On our spreader a sloping inlet pipe stands behind a motor tower. The two are joined only low down, up to 82 mm above the tower's foot, and someone fitting the hose pushes the pipe's top with up to 50 N. I want a link between their upper ends.

Take the tower's axis as y = 0 and its foot as z = 0, y toward the pipe. The tower is a cone, 70 mm across at the foot and 63 mm at z = 142, its top. A 65 mm cap there is prised off upward and must stay free. The pipe ends in a collar, 57 mm across and 26 mm long; the middle of its axis is at y = 145, z = 95, and it rises away from the tower at 50° from level.

Both parts are printed ASA. A vibrator shakes the pipe, in full sun. 150 a year.

A curved strap, 30 mm wide and 5 mm thick, runs from the tower's upper end to the top of the collar. Its highest point stays 1.9 mm below the tower's top, so the cap lifts off freely.

The curve stands about 11 mm off the straight line between its ends, so a 50 N push bends it with about 0.55 N m. Four 10 mm holes along the strap leave 83 mm³ of section modulus at a hole, which gives 7 MPa. It is printed on its side, so that this stress runs along the layers and doesn't pull them apart.

Both ends are cut to the shapes they meet, cone and cylinder, with 0.1 mm for cement. ASA bonds to both neighbours with solvent and stands the sun. A 5 mm edge would be little to glue to the tower, so a knee deepens that end to about 24 mm.

The model, in CadQuery:

```python
"""Tower brace. y = 0 is the tower's axis; z = 0 lies 66 mm below the tower's foot."""

from math import cos, radians, sin
import cadquery as cq

THIN = 1.5
SPACER_H = 10
SKIRT_H = 46
GATE_RING_T = 4
BRIM_T = 3
SKIRT_Z = SPACER_H + THIN
GATE_Z = SKIRT_Z + SKIRT_H + THIN
BRIM_Z = GATE_Z + GATE_RING_T
TOWER_Z = BRIM_Z + BRIM_T
TOWER_D = 70
TOWER_TOP_D = 63
TOWER_TOP = 208
INLET_FOOT = (62, 62)
INLET_ANGLE = 50
INLET_L = 142
INLET_COLLAR_D = 57
BRACE, BRACE_W, BRACE_T = [(123, 173), (84, 198), (24, 200)], 30, 5
BRACE_HOLE_D, BRACE_HOLES = 10, (0.21, 0.37, 0.53, 0.69)  # as shares of its length
BRACE_KNEE = [(24, 201), (46, 204), (44, 187), (24, 177)]
CEMENT = 0.1

INLET = cq.Plane(
    origin=(0, *INLET_FOOT),
    xDir=(1, 0, 0),
    normal=(0, cos(radians(INLET_ANGLE)), sin(radians(INLET_ANGLE))),
)

arch = cq.Edge.makeThreePointArc(*[cq.Vector(0, y, z) for y, z in BRACE])


def across(u):
    """The direction through the brace's thickness, at a share of its length."""
    return cq.Vector(1, 0, 0).cross(arch.tangentAt(u))


def beside(u, distance):
    """A point (y, z) at a distance from the arch."""
    point = arch.positionAt(u) + across(u) * distance
    return point.y, point.z


side = cq.Workplane("YZ", origin=(-BRACE_W / 2, 0, 0))

knee = side.polyline(BRACE_KNEE).close().extrude(BRACE_W).edges("|X").fillet(THIN)

brace = (
    side.moveTo(*beside(0, BRACE_T / 2))
    .threePointArc(beside(0.5, BRACE_T / 2), beside(1, BRACE_T / 2))
    .lineTo(*beside(1, -BRACE_T / 2))
    .threePointArc(beside(0.5, -BRACE_T / 2), beside(0, -BRACE_T / 2))
    .close()
    .extrude(BRACE_W)
    .edges("|X")
    .fillet(THIN)
    .union(knee)
)

for u in BRACE_HOLES:
    plane = cq.Plane(origin=arch.positionAt(u), xDir=(1, 0, 0), normal=across(u))
    brace = brace.cut(
        cq.Workplane(plane)
        .workplane(offset=-BRACE_T)
        .circle(BRACE_HOLE_D / 2)
        .extrude(2 * BRACE_T)
    )

tower_cone = cq.Solid.makeCone(
    TOWER_D / 2 + CEMENT,
    TOWER_TOP_D / 2 + CEMENT,
    TOWER_TOP - TOWER_Z,
    pnt=cq.Vector(0, 0, TOWER_Z),
)
inlet_collar = cq.Workplane(INLET).circle(INLET_COLLAR_D / 2 + CEMENT).extrude(2 * INLET_L)

result = brace.cut(cq.Workplane(obj=tower_cone)).cut(inlet_collar)
```
